Job: keep rain and dust out between a drone's belly hatch and the hull. One per aircraft, 100 a year.

All sizes are from the centre of the opening. The hatch is a flat, stiff plate, 110 x 94 mm, with 6.5 mm corners. Above it the hull has a flat nylon ledge round an opening of 103 x 87 mm with 3 mm corners. Metal stops hold the two faces 2 mm apart, and four screws at 80 x 68 mm pull the hatch home. The nylon face may be a few tenths of a millimetre out of flat. The hull is in two lengths, and their joint, 0.2 mm wide and filled with soft sealant, crosses the ledge on the left and right, 6 mm ahead of the centre. The opening must stay free, because a circuit board passes through it. The hatch is taken off for service now and then, and the seal must come away with it undamaged and seal again.

With stops fixing the gap at 2 mm, the free thickness decides the sealing. I take 3 mm foam, which is squeezed by a third. That still leaves pressure where the nylon is a few tenths low, and it doesn't load the hatch much between its screws. The foam can't close the hull's joint, which runs on outside the ring: the sealant must fill it and be wiped flush with the ledge before the hatch goes on.

Closed-cell EPDM foam doesn't soak up water and stands weather. The ring fills the whole land between the opening and the hatch's edge: 110 x 94 mm outside, 103 x 87 mm inside, so 3.5 mm wide. A narrower ring would be floppy to place and give water a shorter way.

It is cut by laser from sheet in one piece, so there is no butt joint to leak, and no die to buy. It is glued to the hatch, not the hull, so it comes away with the plate and the board's way stays clear.

The model, in build123d:

```python
"""Hatch seal."""

import math
from build123d import *

FOAM_T = 3
HATCH_MARGIN = 1.5
HATCH_RIM = 3.5
POWER_BOARD = (100, 84)


def sin(angle):
    return math.sin(math.radians(angle))


def tan(angle):
    return math.tan(math.radians(angle))


def mirrored(half):
    """The right half of an outline, followed by its left half."""
    return [*half, *[(-x, *rest) for x, *rest in reversed(half)]]


def corners(points):
    """Each corner (x, y) as its points: one if it is sharp, two with a chamfer (x, y, size), three with a radius (x, y, -radius)."""
    result = []
    for before, (x, y, *size), after in zip(points[-1:] + points[:-1], points, points[1:] + points[:1]):
        p = Vector(x, y)
        a, b = (Vector(*before[:2]) - p).normalized(), (Vector(*after[:2]) - p).normalized()
        if not size:
            result.append([p])
        elif size[0] > 0:
            result.append([p + a * size[0], p + b * size[0]])
        else:
            half, r = a.get_angle(b) / 2, -size[0]
            result.append([p + a * r / tan(half), p + (a + b).normalized() * (r / sin(half) - r), p + b * r / tan(half)])
    return result


def outline(points):
    """A flat face through corners."""
    spots, edges = corners(list(points)), []
    for here, following in zip(spots, spots[1:] + spots[:1]):
        if len(here) > 1:
            edges.append(Edge.make_line(*here) if len(here) == 2 else Edge.make_three_point_arc(*here))
        if (following[0] - here[-1]).length > 1e-6:
            edges.append(Edge.make_line(here[-1], following[0]))
    face = Face(Wire(edges))
    return face if face.normal_at().Z > 0 else -face


def rounded(width, length, radius):
    return outline(mirrored([(width / 2, -length / 2, -radius), (width / 2, length / 2, -radius)]))


def hatch_plan(grow):
    """The opening by which the power board leaves."""
    return rounded(*[size + 2 * (HATCH_MARGIN + grow) for size in POWER_BOARD], 3 + grow)


with BuildPart() as seal:
    extrude(hatch_plan(HATCH_RIM) - hatch_plan(0), FOAM_T)

result = seal.part
```
